A bought ball caster has to be held under the tail of a small robot; 3,000 a year, indoors. Datum: the upper face of the caster's rim, on its axis; z up, mm.

- Caster: body 18 in diameter and 9.5 high, top edge rounded at 2; rim 22 in diameter, below z 0. It weighs 23 g and must stay in when the robot is lifted.
- Circuit board: its underside is at z 14. Two 2 mm screws come down through it at x ±14.5, y 0, and reach 6.4 below it.
- A strap, 4.8 wide and 1.2 thick, runs along y across the middle, flat against the board.
- Sockets on the board begin at x ±18.

The floor pushes up with about 1 N. The body's diameter varies a little between batches.

The floor's push should go straight into the board, so the housing is a tube 14 mm high, with the caster's rim seated on its lower end. The 1 N then only compresses the wall.

Holding the caster in is a matter of friction. A plain press fit would suffer from the changing diameter, so the bore is 18.6 mm with six ribs. They are 0.8 mm wide at the top, and draft narrows them downward, to between 0.57 and 0.35 mm where they grip. Their crests stand at 17.85 mm and yield as the 18 mm body goes in. They have a lead-in below and run straight where they grip. Acetal is tough enough for this and keeps its spring.

Two ears carry 4.4 mm bosses with 1.6 mm pilot holes, 6.6 mm deep, in which the screws form their thread. The ears end at x ±17.2, short of the sockets, and a rib ties each boss to the tube.

A notch across the top, 5.6 mm wide and 1.6 mm deep, passes the strap. Walls are 1.2 mm.

The model, in CadQuery:

```python
"""Caster housing. Origin on the face that the cup's rim seats on."""

import math
import cadquery as cq

SIDES = (1, -1)  # left, right
WALL = 1.2
DRAFT = 1
PIN_DRAFT = 0.6  # in bores
SHUT_DRAFT = 3  # where the mould's halves slide shut on each other
RIB = 1.15
ROOT_R = 0.3
LEAD_IN = 0.3
PILOT_D = 1.6
BOSS_D = 4.4
BOSS_L = 6.6  # below the board
TYRE_D = 38
AXLE_D = 3
CORNER_R = 2
AXLE_Z = TYRE_D / 2
BOARD_Z = AXLE_Z + AXLE_D / 2
CRADLE_EDGE = BOSS_D / 2 + 0.5  # beyond the screws
BAR_W = 2 * CRADLE_EDGE
BALL_OUT = 6.5  # from the rim's seat to the floor
CUP = (18, 9.5)  # diameter, and height over the seat
CUP_PRESS = 0.15  # on the diameter over the ribs
CUP_PLAY = 0.3  # between the ribs
CUP_RIBS = 6
CUP_RIB_W = 0.8
CASTER_H = BOARD_Z - BALL_OUT
CASTER_SCREW_X = 14.5
CASTER_NOTCH = (5.6, 1.6)  # the tie passes through


def tan(degrees):
    return math.tan(math.radians(degrees))


def pilot_hole():
    """For a screw that comes from above, with its lead-in; the mouth lies on z = 0."""
    lean = BOSS_L / 2 * tan(PIN_DRAFT)
    shaft = cq.Solid.makeCone(PILOT_D / 2 - lean, PILOT_D / 2 + lean, BOSS_L, cq.Vector(0, 0, -BOSS_L))
    mouth = cq.Solid.makeCone(PILOT_D / 2, PILOT_D / 2 + LEAD_IN, LEAD_IN, cq.Vector(0, 0, -LEAD_IN))
    return cq.Workplane(obj=shaft).union(cq.Workplane(obj=mouth))


def caster_notch():
    """The way of the cable tie across the caster's top, seen along it."""
    width, depth = CASTER_NOTCH
    half, spread = width / 2, (depth + 1) * tan(SHUT_DRAFT)
    points = [
        (-half, CASTER_H - depth),
        (half, CASTER_H - depth),
        (half + spread, CASTER_H + 1),
        (-half - spread, CASTER_H + 1),
    ]
    return cq.Sketch().polygon(points + points[:1]).vertices("<Y").fillet(ROOT_R)


bore, crest, lean = CUP[0] / 2 + CUP_PLAY, (CUP[0] - CUP_PRESS) / 2, tan(PIN_DRAFT)
grip = CUP[1] - CORNER_R
screws = [(s * CASTER_SCREW_X, 0) for s in SIDES]

housing = cq.Workplane("XY").circle(bore + WALL).extrude(CASTER_H, taper=-PIN_DRAFT)

# ears
ear_outline = cq.Sketch().rect(2 * CASTER_SCREW_X + BAR_W, BAR_W).vertices().fillet(CORNER_R)
ears = cq.Workplane("XY", origin=(0, 0, CASTER_H)).placeSketch(ear_outline).extrude(-WALL, taper=DRAFT)
housing = housing.union(ears)

# bosses, tied to the tube
under_ears = cq.Workplane("XY", origin=(0, 0, CASTER_H - WALL))
bosses = under_ears.pushPoints(screws).circle(BOSS_D / 2).extrude(WALL - BOSS_L, taper=DRAFT)
ties = under_ears.rect(2 * CASTER_SCREW_X, RIB).extrude(WALL - BOSS_L, taper=DRAFT)
housing = housing.union(bosses).union(ties)

housing = housing.cut(cq.Workplane("XY").circle(bore).extrude(CASTER_H, taper=PIN_DRAFT))

# crush ribs
rib_top = CUP_RIB_W / 2
rib_foot = rib_top - CASTER_H * tan(DRAFT)
crush_rib = (
    cq.Workplane("XZ")
    .polyline([(-rib_foot, 0), (rib_foot, 0), (rib_top, CASTER_H), (-rib_top, CASTER_H)])
    .close()
    .extrude(bore + LEAD_IN, both=True)
)
for k in range(CUP_RIBS // 2):
    housing = housing.union(crush_rib.rotate((0, 0, 0), (0, 0, 1), k * 360 / CUP_RIBS))

# their lead-ins, and crests that are straight where they grip
crests = (
    cq.Workplane("XZ")
    .polyline([
        (0, 0),
        (bore - 0.1, 0),
        (crest, 1),
        (crest, grip),
        (crest - (CASTER_H - grip) * lean, CASTER_H),
        (0, CASTER_H),
    ])
    .close()
    .revolve(360, (0, 0, 0), (0, 1, 0))
)
housing = housing.cut(crests)

housing = housing.cut(cq.Workplane("XZ").placeSketch(caster_notch()).extrude(CUP[0], both=True))
for place in screws:
    housing = housing.cut(pilot_hole().translate((*place, CASTER_H)))

result = housing
```
